Background: a tracked robot of up to 2,000 kg runs on rubber tracks. This wheel presses the lower run to the ground.

- Running radius 80 mm, on the track's inner face.
- Two rows of guide horns pass the wheel, each 14 mm wide, centred 26 mm either side of its middle and 22 mm high.
- The frame's inner faces stand 70 mm either side of the middle.
- The fixed axle is 32 mm thick, with 25 mm journals outside shoulders at ±34 mm. Its end nuts clamp the inner rings of two 6205 bearings (52 × 15 mm) against the shoulders.
- Outside each bearing come a 1 mm grease gap and a 52 × 7 mm shaft seal.
- Load: 10 kN, when two wheels carry the machine over an edge.
- Mud, water and concrete grit.
- 300 a year.

The horns decide the profile. Two treads run from 37 to 63 mm either side of the middle, which leaves 4 mm beside the horns and 7 mm to the frame. Between them the hub drops to 52 mm radius, 6 mm below the horn tips.

C45 bar is turned in two chuckings. At 10 kN the two 24 mm flats carry about 210 N per mm of width, so plain steel will do.

Bearing, grease gap and seal add up to 23 mm, so the hub faces lie at ±57 mm, 6 mm inside the tread edges. The seats are 0.02 mm under the bearing's size for a press fit. One seat is 0.5 mm deeper than the other. There the outer ring stays off its shoulder, and the axle alone sets the spacing, so clamping the inner rings can't load the balls sideways. The 36 mm middle bore clears the axle by 2 mm all round.

The model, in CadQuery:

```python
"""Lower roller."""

import cadquery as cq

TIGHT = 0.02  # interference of a pressed bush or ring
B6205 = (25, 52, 15)
HORN_H = 22
ROLLER_R, ROLLER_W, ROLLER_GAP, ROLLER_SEAT = 80, 126, 74, 34
WHEEL_FLOAT = 0.5  # a wheel's second bearing is pressed by both rings onto the axle's shoulder, and its outer ring stays off the wheel's


def turn(profile):
    """Revolves the half section (r, z) about z."""
    return cq.Workplane("XZ").polyline(profile).close().revolve(360, (0, 0, 0), (0, 1, 0))


def wheel_bore(size, seat, face):
    """Half section of the bore for two bearings at +-seat, and for their seals. The deeper seat looks to -z."""
    r, shoulder, deeper = (size[1] - TIGHT) / 2, size[1] / 2 - 8, WHEEL_FLOAT - seat
    return [(r + 0.5, face), (r, face - 0.5), (r, seat), (shoulder, seat), (shoulder, deeper), (r, deeper), (r, 0.5 - face), (r + 0.5, -face)]


def twin_wheel(r, gap, dish):
    """Half section of a roller with a tread on each side of the guide horns."""
    w, hub = ROLLER_W / 2, r - HORN_H - 6
    side = [(hub, gap / 2), (r, gap / 2), (r, w - 2), (r - 2, w), (r - 12, w), (r - 12, w - dish)]
    return [(u, -v) for u, v in side[::-1]] + side + wheel_bore(B6205, ROLLER_SEAT, w - dish)


roller = turn(twin_wheel(ROLLER_R, ROLLER_GAP, 6))

result = roller
```
